- Holds a small roller switch beside a cam that rises and falls with a brush carriage. Two are used in each product, one on either side of the cam, with the rollers facing each other: 600 a year.
- Datum: a 9 mm bolt hole in the top of a steel clamp channel, y outward, z up.
- Clamp: its top flange ends at y = 15 mm.
- Switch: body 27.8 × 15.9 × 10.3 mm, standing upright with its middle at x = 0, z = −68, and its inner side at y = 35. It has two 3.1 mm holes on a diagonal, 11.1 mm above and below its middle and 5.15 mm to either side. Its height needs 2 mm of setting each way.
- Cam: 8 mm thick, from y = 36 to 44; its edge passes 15.5 mm beside the switch's middle.
- The carriage board below rises to z = −93.
- Load: only the switch's light lever force.

The switch hangs below and outside the only available bolt, so the bracket is an angle: a short foot on the clamp and a long leg down. It is 2 mm S235, cut by laser, bent once and zinc-plated.

The leg's outer face is at y = 35 mm. This puts the roller in the cam's plane and leaves 1 mm between leg and cam. The leg is 24 mm wide, so its edge also stays 3.5 mm to the side of the cam's. It ends at z = −87, 6 mm above the highest place of the carriage board.

The switch has only two holes, but the leg has four slots. When the switch is turned to face the other way, its diagonal is mirrored and it uses the other pair. One bracket therefore serves both sides of the cam.

The slots are upright, 3.4 mm wide for M3 screws, with 4 mm between their end centres. That gives the 2 mm of setting up and down.

The model, in OpenSCAD:

```openscad
// Level bracket.

$fn = 96;
eps = 0.01;

CLEAR_M3 = 3.4;
CLEAR_M8 = 9;
FRAME = 2;
LINER = 1;  // pressboard between yoke and clamp
REG_CHANNEL = [80, 35, 4];
REG_GAUGE = 20;
REG_WINDOW = 480;
REG_STEPS = [[86, 40], [68, 68], [40, 86]];  // packets of a limb: width, stack
REG_STACK = REG_STEPS[2][1];
REG_WEB_Y = REG_STACK / 2 + LINER;
REG_HOLE_Y = REG_WEB_Y + REG_GAUGE;
REG_TOP = REG_WINDOW / 2 + REG_CHANNEL[0];
BOARD_Y = 108;
LIMIT_HOLES = [[-11.1, 5.15], [11.1, -5.15]];
LIMIT_Z = 252;
LIMIT_SETTING = 4;
LIMIT_BRACKET_W = 24;
CAM_T = 8;
LEVEL_Y = BOARD_Y - CAM_T - 1;

// A rectangle between two corners, the upper right one rounded.
module rounded(low, high, r) {
    hull() {
        polygon([low, [high.x, low.y], [low.x, high.y]]);
        translate([high.x - r, high.y - r]) circle(r);
    }
}

// Section of a sheet that lies below and to the left of its outer corner, bent with an inside radius of t.
module bent(low, high, t) {
    difference() {
        rounded(low, high, 2 * t);
        rounded([low.x - eps, low.y - eps], [high.x - t, high.y - t], t);
    }
}

// An upright slot.
module slot(length, d) {
    hull()
        for (j = [-1, 1])
            translate([0, j * length / 2]) circle(d = d);
}

// Origin: its bolt, on the upper clamp. The switch stands upright on it, either way round.
module switch_bracket(face) {
    out = face - REG_HOLE_Y;
    drop = LIMIT_Z - REG_TOP;
    along = LIMIT_HOLES[0][0];
    across = LIMIT_HOLES[0][1];

    difference() {
        rotate([90, 0, 90])
            linear_extrude(LIMIT_BRACKET_W, center = true)
                bent([-14, drop - 19], [out, FRAME], FRAME);

        translate([0, 0, -eps])
            cylinder(d = CLEAR_M8, h = FRAME + 2 * eps);

        // slots to set the switch's height; a pair for each way that it can face
        translate([0, out + eps, 0])
            rotate([90, 0, 0])
                linear_extrude(FRAME + 2 * eps)
                    for (i = [-1, 1], j = [-1, 1])
                        translate([i * across, drop + j * along])
                            slot(LIMIT_SETTING, CLEAR_M3);
    }
}

switch_bracket(LEVEL_Y);
```
